- Closes the round opening under a robot's cast base. It comes off when the cables inside are clamped or replaced.
- Datum: the machined sealing face under the base, and the base's centre.
- The face lies in a recess 352 mm across. The opening inside it is about 300 mm.
- An O-ring of 2.4 mm cord lies in the base's face, in a groove 1.85 mm deep on a 312.4 mm circle.
- Outside the ring the base has twelve blind M6 threads on a 332 mm circle, evenly spaced, the first at 15°.
- The pedestal's top is 12 mm below the sealing face; nothing may touch it.
- IP67: take 1 m of water, 0.01 MPa.
- 1,000 a year.

The plate only has to stay flat enough to squeeze a ring, so it is a plain laser-cut disc of S235, zinc-plated against wash water. There is nothing to bend or machine, because the groove and the threads are in the base.

At 3 mm thick, 0.01 MPa over the 312 mm ring bends it to about 1.24 × 0.01 × 156² / 3² = 34 MPa. A 6 mm high M6 head under it ends 9 mm below the face, 3 mm clear of the pedestal.

The disc is 350 mm across, so it drops into the 352 mm recess with 1 mm all round. Twelve 6.6 mm holes on the 332 mm circle put a screw every 87 mm. The screws are outside the O-ring and in blind threads, so their holes need no seals.

CAD program (FreeCAD, mm):

```python
"""Bottom plate. z = 0 is its underside; its top, at z = 3, lies against the base's sealing face."""

import math

import FreeCAD as App
import Part
from FreeCAD import Vector

CLEARANCE = {3: 3.4, 4: 4.5, 5: 5.5, 6: 6.6, 8: 9, 10: 11, 12: 13.5, 16: 18.5}


def polar(r, angle, at=(0, 0)):
    return at[0] + r * math.cos(math.radians(angle)), at[1] + r * math.sin(math.radians(angle))


def circle_of(d, count, start=0, at=(0, 0), without=()):
    return [polar(d / 2, start + 360 * k / count, at) for k in range(count) if k not in without]


BOTTOM_PLATE_D, BOTTOM_PLATE = 350, 3
BOTTOM_SCREWS = circle_of(332, 12, 15)


def plate(d, thickness, *holes):
    """A flat piece with groups of holes (points, diameter)."""
    piece = Part.makeCylinder(d / 2, thickness)
    drills = [
        Part.makeCylinder(hole_d / 2, thickness + 2, Vector(u, v, -1))
        for points, hole_d in holes
        for u, v in points
    ]
    return piece.cut(drills)


result = plate(BOTTOM_PLATE_D, BOTTOM_PLATE, (BOTTOM_SCREWS, CLEARANCE[6]))
Part.show(result)
```
